Where a stator's outer end turn passes behind two coil legs of other phases, the wires need insulation between them. Taken from the core's end face and the shaft's axis, the end turn's inner side is at radius 50.2, from 3 to 18.5 mm. The two legs rise inside it, out to radius 49.25, centred 7.5° to either side of the crossing's middle and each about 8° wide. At 18.5 mm they pass through a notch in a flat barrier, 30° wide and open inward from radius 50.2. Their own end turns finish at 25 mm. The winding reaches 120 °C on 200 V class supply and is varnished afterwards. 36,000 a year.

There is just under 1 mm between the legs and the end turn, and whatever goes there must follow a curve. A strip of 0.25 mm polyester film faced with aramid paper does so easily and stands 155 °C. It is cut as a plain rectangle on a steel-rule die and curved to lie against the end turn at radius 50.2.

The strip spans 29.5°, just inside the 30° notch. It laps each leg by about 3 mm at the outer side, so wires that spread a little still meet insulation.

Its height is 24 mm. It stands on the core, covers the end turn's full height and continues through the notch, 5 mm past the flat barrier. The two sheets therefore overlap at a corner where a butt joint would leave a gap. It still ends 1 mm below the top of the winding.

The model, in build123d:

```python
"""Crossing barrier. It stands on the core and lines the inside of an outer end turn, up through the phase barrier's notch.

z = 0 is at the strip's mid-height, 12 mm from the core's end face; the shaft's axis is z."""

from build123d import *

SLOTS = 24
SLOT_ANGLE = 360 / SLOTS
LINER_T = 0.25
OUTER_TURN = (50.2, 54.2, 3, 18.5)
CROSSING_ARC = 2 * SLOT_ANGLE
CROSSING_H = 24
CROSSING_SPAN = CROSSING_ARC - 0.5

with BuildPart() as barrier:
    with BuildSketch(Plane.XZ.rotated((0, 0, -CROSSING_SPAN / 2))):
        with Locations((OUTER_TURN[0] - LINER_T / 2, 0)):
            Rectangle(LINER_T, CROSSING_H)
    revolve(axis=Axis.Z, revolution_arc=CROSSING_SPAN)

result = barrier.part
```
